Ten of these rollers orbit between a threaded head and a long rotating nut, and carry an actuator's thrust: 800 N each at the peak, at up to 4,200 rpm, in grease. That makes 5,000 a year.

Count from the middle of the head. Its thread has a 14.4 mm pitch diameter, three right-hand starts, 4 mm lead and 90° V flanks, and runs 10 mm each way. From 14 mm outward it has 48 timing teeth, module 0.3. The nut's thread is alike, on 24 mm, and longer than the travel. Roller axes lie 9.6 mm from the head's. The roller must stay put along the head while it rolls, and its ends must pass through the nut's thread. At each end a spacing ring with 2.1 mm holes fills 17.1 to 19.5 mm. We can't grind threads.

To stay put on the head, the roller needs a third of the head's diameter and a third of its starts: 4.8 mm and one start, left-handed, 1.333 mm pitch. Sixteen teeth of module 0.3 at each end keep it from slipping or skewing.

It is turned and threaded in 100Cr6, hobbed, hardened and polished; only the journals are ground. The flanks are crowned with a 3.39 mm radius, so that contact stays off the thread's edges. Over 20 mm there are 15 grooves, which makes 53 N each if they share evenly. Hardening lengthens the roller by about 0.1%, or 0.02 mm over the thread, which would heap the load on the end grooves. So the pitch is cut short by that growth, as measured on a trial batch; the model shows the hardened size.

Between thread and teeth is a neck of 3.9 mm. That is below the thread's 4.2 mm root and the teeth's 4.05, so both tools run out freely. The thread is cut on through the teeth, because otherwise they would strike the nut's ridges. Journals of 1.97 mm sit loosely in the 2.1 mm holes: the flanks place the roller, the rings only space it. They end at 19.3 mm, 0.2 short of the ring's outer face.

The model, in CadQuery:

```python
"""Roller. The thread runs on through the timing teeth, which pass through the nut."""

import math
import cadquery as cq

SLIP = 0.03
LEAD = 4
STARTS = 3
MODULE, ROLLER_TEETH, BACKLASH = 0.3, 16, 0.02  # the finest hob
PITCH = LEAD / STARTS
ROLLER_D = MODULE * ROLLER_TEETH
CROWN_R = ROLLER_D / math.sqrt(2)
CREST, ROOT = 0.25, 0.3  # from the pitch line; 90 degree V
FLANK_PLAY = 0.015
THREAD_END = 10
GEAR_START = 14
GEAR_END = 17
JOURNAL_END = 19.3
ROLLER_NECK_D = 3.9
JOURNAL_D = 2
ROLLER_TIP = ROLLER_D + 2 * CREST
ROLLER_HALF = [(ROLLER_TIP, THREAD_END), (ROLLER_NECK_D, THREAD_END), (ROLLER_NECK_D, GEAR_START), (ROLLER_TIP, GEAR_START),
               (ROLLER_TIP, GEAR_END), (JOURNAL_D - SLIP, GEAR_END), (JOURNAL_D - SLIP, JOURNAL_END)]


def backward(outline):
    return [(d, -z) for d, z in reversed(outline)]


ROLLER = [(0, -JOURNAL_END), *backward(ROLLER_HALF), *ROLLER_HALF, (0, JOURNAL_END)]


def groove_half_width(play, height, crown):
    """Of the V groove, that far above its pitch line; a crowned flank is an arc of that radius."""
    centre = crown / math.sqrt(2)
    return PITCH / 4 + play + centre - math.sqrt(crown ** 2 - (centre + height) ** 2)


def thread_grooves(pitch_d, lead, play, phase, start, end, crown):
    """One turn of V groove at each pitch from start to end. A groove crosses +x at z = phase; a negative lead is left-handed."""
    radius = pitch_d / 2
    upper, lower = [[(radius + h, side * groove_half_width(play, h, crown)) for h in (-ROOT, 0, CREST + 0.02)] for side in (1, -1)]
    helix = cq.Wire.makeHelix(abs(lead), abs(lead), radius, lefthand=lead < 0)
    turn = (
        cq.Workplane("XZ")
        .moveTo(*upper[0])
        .threePointArc(upper[1], upper[2])
        .lineTo(*lower[2])
        .threePointArc(lower[1], lower[0])
        .close()
        .sweep(helix, isFrenet=True, transition="transformed")
        .val()
    )
    turns = range(math.floor((start - abs(lead) - phase) / PITCH), math.ceil((end - phase) / PITCH) + 1)
    return cq.Workplane("XY").newObject([turn.translate(cq.Vector(0, 0, phase + k * PITCH)) for k in turns])


def tooth_gaps(teeth, z, length, module=MODULE, backlash=BACKLASH):
    """The gaps of a 20 degree involute gear, the first on +x."""
    pitch_r = module * teeth / 2
    base_r = pitch_r * math.cos(math.radians(20))

    def involute(r):
        angle = math.acos(min(1, base_r / r))
        return math.tan(angle) - angle

    def flank(r, side):
        half = (math.pi * module / 2 + backlash) / (2 * pitch_r) + involute(r) - involute(pitch_r)
        return r * math.cos(half), side * r * math.sin(half)

    root, middle, tip = pitch_r - 1.25 * module, pitch_r, pitch_r + 1.1 * module
    gap = (
        cq.Workplane("XY", origin=(0, 0, z))
        .moveTo(*flank(root, -1))
        .threePointArc(flank(middle, -1), flank(tip, -1))
        .lineTo(*flank(tip, 1))
        .threePointArc(flank(middle, 1), flank(root, 1))
        .close()
        .extrude(length)
        .val()
    )
    return cq.Workplane("XY").polarArray(0, 0, 360, teeth).eachpoint(lambda loc: gap.moved(loc))


part = (
    cq.Workplane("XZ")
    .polyline([(d / 2, z) for d, z in ROLLER])
    .close()
    .revolve(360, (0, 0, 0), (0, 1, 0))
    .faces("<Z or >Z")
    .edges()
    .chamfer(0.2)
)
part = part.cut(thread_grooves(ROLLER_D, -PITCH, FLANK_PLAY, PITCH / 2, -GEAR_END, GEAR_END, CROWN_R))
for side in (1, -1):
    part = part.cut(tooth_gaps(ROLLER_TEETH, side * (GEAR_START - 1), side * (GEAR_END - GEAR_START + 2)))

result = part
```
